An oscillating knife's barrel turns while its motor and crankcase must stand still, and this ear holds them by sliding over a fixed upright rod as the knife is lowered into its holder. Taking the barrel's axis at the crankcase's underside as datum, the crankcase's side face is 20 mm from the axis and has M4 threads 12 mm behind it, at heights 5 and 21; the 5 mm rod stands 28 mm to the side and 27 mm behind, and ends at height 30. Its position can be up to 1 mm out along the case. If the swivel jams, the holder turns the ear against the rod with 2.85 N m, either way; 300 are needed a year.

The rod's centre is 8 mm off the crankcase's face, so a plain block 11 mm thick can hold it in an open groove, with no arm to bend. I mill it from 6061 flat bar, 35 x 11 x 26 mm.

The groove is 5.2 mm wide, so the ear drops over the rod by hand with 0.2 mm of play. It runs the full 26 mm of height and is open to the side, so a rod that stands farther from the case still fits. Toward the case its round bottom leaves only 0.1 mm; for a nearer rod the ear is slid forward in its slots, about 1 mm for each millimetre, and the case swivels to suit. The thin outer prong is 2.4 mm. A jam one way presses near its root, where 53 N x 2.6 mm on a section 26 mm long gives about 5.5 MPa. A rod that stands farther out puts the whole push on the prong: at its very tip, 2.85 / 0.031 = 92 N x 5.6 mm gives about 21 MPa, still little for 6061. The other way, 2.85 / 0.028 = 102 N lands on the thick side.

The two screw holes are slots with 1 mm of travel each way, to set the groove on the rod. The heads lie in recesses 3.4 mm deep.

The model, in build123d:

```python
"""Ear. Its groove slides on the fixed torque rod, so the motor stands still while the barrel turns.

Origin on the crankcase's side face, abreast of the barrel's axis and level with the case's underside; -X is behind, -Y away from the case."""

from build123d import *

CLEARANCE = {2.5: 2.9, 3: 3.4, 4: 4.5, 5: 5.3}
ROD = (28, 27)
ROD_D = 5
CASE_W = 40
CASE_Z0 = 27
CASE_HALF = CASE_W / 2
EAR_HOLE_X, EAR_HOLE_ZS = 12, (32, 48)
EAR_X0, EAR_X1, EAR_T, EAR_H, EAR_GRIP, EAR_RECESS, EAR_TRAVEL = -32, 3, 11, 26, 7.6, 8.5, 2


def span(u0, u1, v0, v1, r=0, mode=Mode.ADD):
    """A rectangle in the open sketch, by its limits."""
    with Locations(((u0 + u1) / 2, (v0 + v1) / 2)):
        if r:
            RectangleRounded(abs(u1 - u0), abs(v1 - v0), r, mode=mode)
        else:
            Rectangle(abs(u1 - u0), abs(v1 - v0), mode=mode)


def front_view(y):
    """A sketch plane of X and Z at that Y; it extrudes toward -Y, away from the crankcase."""
    return Plane.XZ.offset(-y)


with BuildPart() as ear:
    with BuildSketch():
        span(EAR_X0, EAR_X1, -EAR_T, 0, 0.5)
        with Locations((-ROD[1], CASE_HALF - ROD[0] - EAR_T / 2)):
            SlotCenterToCenter(EAR_T, ROD_D + 0.2, rotation=90, mode=Mode.SUBTRACT)
    extrude(amount=EAR_H)
    for width, y in ((CLEARANCE[4], 0), (EAR_RECESS, -EAR_GRIP)):  # slots, to set the groove on the rod
        with BuildSketch(front_view(y)):
            with Locations(*[(-EAR_HOLE_X, z - CASE_Z0) for z in EAR_HOLE_ZS]):
                SlotCenterToCenter(EAR_TRAVEL, width)
        extrude(amount=EAR_T, mode=Mode.SUBTRACT)

result = ear.part
```
